Under a drone's body hang a battery and, below it, a payload; this part carries both. Measure from its centre, with y along the battery.

Four 6 mm posts come down from the body at (±50, ±70), each with an M3 thread in its end. The battery is 75 wide, 224 long and 39 high, weighs 1.45 kg and lies on a 70 x 130 foam pad. Two straps, 20 wide and 1.5 thick, go round it at y = ±48, and it must be able to slide lengthwise for trim when they are slack. The payload, up to 2.7 kg, is screwed on from below with four M3 on a 45 mm square, so nothing may stick up into the pad there.

At full thrust all loads double, to 82 N together. Outdoor use, 200 a year.

A flat 2 mm sheet is enough. With 41 N on each half, the weakest section lies across the strap slots and windows, where 40 mm of width is left. There 41 N x 34 mm / 26.7 mm³ gives at most 52 MPa.

I choose 6061-T6 over a harder alloy because the payload threads are clinched standoffs, which have to press into the sheet. Their heads sink flush under the pad. They sit in 4.2 mm holes on the 45 mm square.

The sheet is routed, 98 x 140 mm, with round ears of 7 mm radius at the four post holes. The strap slots are 24 x 4 mm and stand 38.25 mm from the centre line, close against the battery's sides, so the straps pull straight down. Two 50 x 24 mm windows between the slots save about 13 g.

CAD program (CadQuery, mm):

```python
"""Tray."""

import cadquery as cq

CLEAR = {2.5: 2.7, 3: 3.2, 4: 4.3}  # clearance holes
TAB_BLEND = 4
BATTERY = (75, 224, 39)
POST_X, POST_Y, TRAY_T, TRAY_W, TRAY_EAR = 50, 70, 2, 98, 7
STRAP_Y, STRAP_W, STRAP_T, STRAP_SLOT = 48, 20, 1.5, 4
TRAY_WINDOW, TRAY_WINDOW_Y = (50, 24), 48
PAYLOAD_SQUARE = 45
STANDOFF_D = 4.2


POST_HOLES = [(x, y) for x in (-POST_X, POST_X) for y in (-POST_Y, POST_Y)]
PAYLOAD_HOLES = [(x * PAYLOAD_SQUARE / 2, y * PAYLOAD_SQUARE / 2) for x in (-1, 1) for y in (-1, 1)]


def tray_outline():
    ears = cq.Workplane("XY").pushPoints(POST_HOLES).circle(TRAY_EAR).extrude(TRAY_T)
    return (
        cq.Workplane("XY")
        .rect(TRAY_W, 2 * POST_Y)
        .extrude(TRAY_T)
        .union(ears)
        .edges("|Z")
        .filter(lambda e: abs(e.Center().x) < POST_X)
        .fillet(TAB_BLEND)
    )


def tray_windows():
    slots = (
        cq.Workplane("XY")
        .rarray(BATTERY[0] + STRAP_T, 2 * STRAP_Y, 2, 2)
        .slot2D(STRAP_W + STRAP_SLOT, STRAP_SLOT, 90)
        .extrude(TRAY_T)
    )
    windows = (
        cq.Workplane("XY")
        .rarray(1, 2 * TRAY_WINDOW_Y, 1, 2)
        .rect(*TRAY_WINDOW)
        .extrude(TRAY_T)
        .edges("|Z")
        .fillet(5)
    )
    return slots.union(windows)


tray = (
    tray_outline()
    .cut(tray_windows())
    .faces(">Z")
    .workplane(origin=(0, 0, TRAY_T))
    .pushPoints(POST_HOLES)
    .hole(CLEAR[3])
    .faces(">Z")
    .workplane(origin=(0, 0, TRAY_T))
    .pushPoints(PAYLOAD_HOLES)
    .hole(STANDOFF_D)
)

result = tray
```
